Cutting blade for a robotic mower: three swing freely under a disc, 60,000 a year plus spares.

- Pivot: a shoulder 6 mm across and 1 mm high, under a 10 mm head, 84 mm from the spindle.
- The tips must cut a circle of 220 mm.
- The disc turns at 2300 rpm, always the same way.
- A blade that meets a stone should swing back and do little harm.
- It cuts damp grass daily and lies wet overnight.
- Owners fit new ones themselves, so it must be cheap, and should last longer than one edge does.

The blade should be light, hard and rustproof. Type 420 stainless does both of the last two once hardened. I stamp it from strip of its own width, harden it and grind the edges.

It is 35 x 18 x 0.61 mm, with a 6.3 mm hole 9 mm from one end. The tip lies 26 mm beyond the pivot: 84 + 26 = 110, half the cutting circle. The thickness leaves 0.39 mm of play under the head, so it swings freely.

It weighs about 2.6 g. At 2300 rpm it pulls outward with 0.0026 x 241² x 0.0925 = 14 N, which holds it straight in grass. It meets a stone with only about 0.65 J.

Both long edges are ground to 25 degrees. When one is dull, the owner turns the blade over and uses the other.

CAD program (CadQuery, mm):

```python
"""Blade."""

import math
import cadquery as cq

BLADE_LONG = 35
BLADE_WIDE = 18
BLADE_THICK = 0.61
BLADE_EYE = 9
BLADE_BEVEL = 25
PIVOT_D = 6

half, run = BLADE_WIDE / 2, BLADE_THICK / math.tan(math.radians(BLADE_BEVEL))
blade = (
    cq.Workplane("YZ")
    .workplane(offset=-BLADE_EYE)
    .polyline([(-half, 0), (half, 0), (half - run, BLADE_THICK), (run - half, BLADE_THICK)])
    .close()
    .extrude(BLADE_LONG)
)
pivot = cq.Workplane("XY").workplane(offset=-1).circle((PIVOT_D + 0.3) / 2).extrude(BLADE_THICK + 2)

result = blade.cut(pivot)
```
